The lift motor of a warehouse robot comes out downward, through an opening in the floor plate. Please design the cover for that opening.

From the opening's centre, on the floor plate's underside:
- The opening is 130 mm across the robot and 202 mm along it, with 6 mm corners.
- Four M4 threads in the plate lie 75 mm to each side and 75 mm to front and rear.
- The ground is 30 mm below. Keep everything, screw heads included, at least 25 mm above it.

The cover carries nothing. It keeps dirt and fingers out in a dry hall and is taken off only for service, by someone working from below. We build 300 robots a year.

Nothing loads this cover, so a flat sheet will do. I take 2 mm galvanised steel, laser-cut. It needs no coating afterwards, and it is stiff enough to lie flat between screws 150 mm apart.

The sheet measures 166 × 218 mm. Across the robot it laps the opening by 18 mm on each side, because the screws stand 10 mm outside the opening's edge and need 8 mm of sheet beyond them. Along the robot no screw lies outside the opening, and a lap of 8 mm closes it.

The four holes are 4.5 mm, normal clearance for M4. With button heads about 2.2 mm high, the lowest point is 25.8 mm above the ground. The corners have an 8 mm radius, and the edges are broken on the mill, since hands hold them from below.

CAD program (CadQuery, mm):

```python
"""Motor cover. z = 0 is its lower face; the floor plate's underside lies at z = 2, and the opening's centre at x = y = 0."""

import cadquery as cq

SIDES = (1, -1)  # right, left
ENDS = (-1, 1)  # front, rear
MOTOR_COVER = (166, 218)
MOTOR_COVER_SCREWS = [(s * 75, e * 75) for s in SIDES for e in ENDS]
SHEET_T = 2
CLEAR = {3: 3.4, 4: 4.5, 5: 5.5, 6: 6.6, 8: 9}  # clearance holes, ISO 273

cover = (
    cq.Workplane("XY")
    .rect(*MOTOR_COVER)
    .extrude(SHEET_T)
    .edges("|Z")
    .fillet(8)
    .faces(">Z")
    .workplane(origin=(0, 0, SHEET_T))
    .pushPoints(MOTOR_COVER_SCREWS)
    .hole(CLEAR[4])
)

result = cover
```
